Breakers, a fuse and a safety relay sit behind an opening in the rear cover of a driverless vehicle. Staff open it now and then to reset a breaker. This part covers the opening.

- The opening is 276 wide and 92 high, with corners of radius 8, in flat painted 1.5 mm steel.
- There is an M4 thread at each side, 148 from the opening's middle and level with it.
- Other screw heads on the cover begin 168 from the middle sideways, and 71 above and below it.
- It must come off without tools and keep fingers and dust out.
- 200 a year, for a dry warehouse.

A flat plate on the outside is all this needs. A hinge would add parts to something that is opened only now and then. It is laser-cut from 1.5 mm DC01 and powder coated, like the sheet that it lies on.

The plate is 316 x 106. It laps the opening by 7 above and below, enough to shut out fingers, and by 20 at each end, where the screws are. Each hole then lies 10 mm from the opening and 10 from the plate's edge. The plate stays 10 clear of the nearest screw heads.

The two holes are 5.5 for M4, so the lid drops on without fiddling, and knurled thumb screws hold it. Corners are rounded to 10, since hands will hold it by them.

The part in CadQuery (millimetres):

```python
"""Service lid."""

import cadquery as cq

skin_t = 1.5  # as thick as the cover that it lies on
service_opening = (276, 92)
service_lap = (20, 7)
SIDES = (1, -1)
LOOSE = {4: 5.5, 5: 6.6, 6: 8}  # wide clearance holes, by thread size


def lid_screw_points(at=(0, 0)):
    return [(at[0] + s * (service_opening[0] + service_lap[0]) / 2, at[1]) for s in SIDES]


lid = (
    cq.Workplane("XY")
    .box(
        *[size + 2 * lap for size, lap in zip(service_opening, service_lap)],
        skin_t,
        centered=(True, True, False),
    )
    .edges("|Z")
    .fillet(10)
    .faces(">Z")
    .workplane(origin=(0, 0, 0))
    .pushPoints(lid_screw_points())
    .hole(LOOSE[4])
)

result = lid
```
